In a bicycle multi-tool's chain breaker, this screw folds out on a 5.9 mm pivot sleeve and, turned by the handle, drives 3.6 mm rivets out of chain up to 7.3 mm wide with 2.5 kN. It runs in a body with an M5 x 0.8 thread 10 mm long; measured from that thread's outer end, the widest chain lies from 17.1 to 24.4 mm, and the body is stowed with this end 14 mm from the pivot's axis. The torque is about 1.65 N m, the eye has at most 4.6 mm of width between steel rings, and 100,000 a year are wanted for outdoor use.

A 4.5 mm wire is close to the pitch diameter of M5, so the thread can be rolled on it directly, and the same wire curls into the eye with a 6.1 mm bore. The plain shank is too thick to enter the body's thread, so the body stops where the screw's thread runs out.

The thread runs from 12.5 to 34.5 mm from the pivot. With the pin drawn back to the face of the widest chain, 8.6 mm of thread is still engaged when the push begins.

The pin is 2.8 mm across, so it follows the rivet through a 3.6 mm hole, and it carries 2,500 / 6.16 = 406 MPa. It is 7 mm long. The cone at its root avoids a sharp step and lets it enter about 0.5 mm deeper, enough for a 7.3 mm chain.

The pin is turned after the eye is curled. The 42CrMo4 is then hardened and nickel plated.

CAD program (CadQuery, mm):

```python
"""Chain screw."""

import cadquery as cq

PIVOT_HOLE = 6
EYE_PLAY, CURL = 0.1, 275
CHAIN_WIRE = 4.5
THREAD_D = 5
THREAD_FROM, THREAD_TO, PIN_FROM, PIN_TO, PIN_D = 12.5, 34.5, 36, 43, 2.8


def eye_radius(depth):
    """Centre line of a wire of that depth, curled round the pivot."""
    return (PIVOT_HOLE + EYE_PLAY + depth) / 2


def make_curled_wire(d, length):
    r = eye_radius(d)
    shank = cq.Workplane("YZ").moveTo(0, r).circle(d / 2).extrude(length)
    eye = cq.Workplane("YZ").moveTo(0, r).circle(d / 2).revolve(CURL, (0, 0, 0), (-1, 0, 0))
    return shank.union(eye)


r = eye_radius(CHAIN_WIRE)
screw = (
    cq.Workplane("XY", origin=(0, 0, r))
    .polyline([(THREAD_FROM, 0), (PIN_TO, 0), (PIN_TO, PIN_D / 2), (PIN_FROM, PIN_D / 2), (THREAD_TO, THREAD_D / 2),
               (THREAD_FROM, THREAD_D / 2)])
    .close()
    .revolve(360, (0, 0, 0), (1, 0, 0))
    .union(make_curled_wire(CHAIN_WIRE, THREAD_FROM))
)

result = screw
```
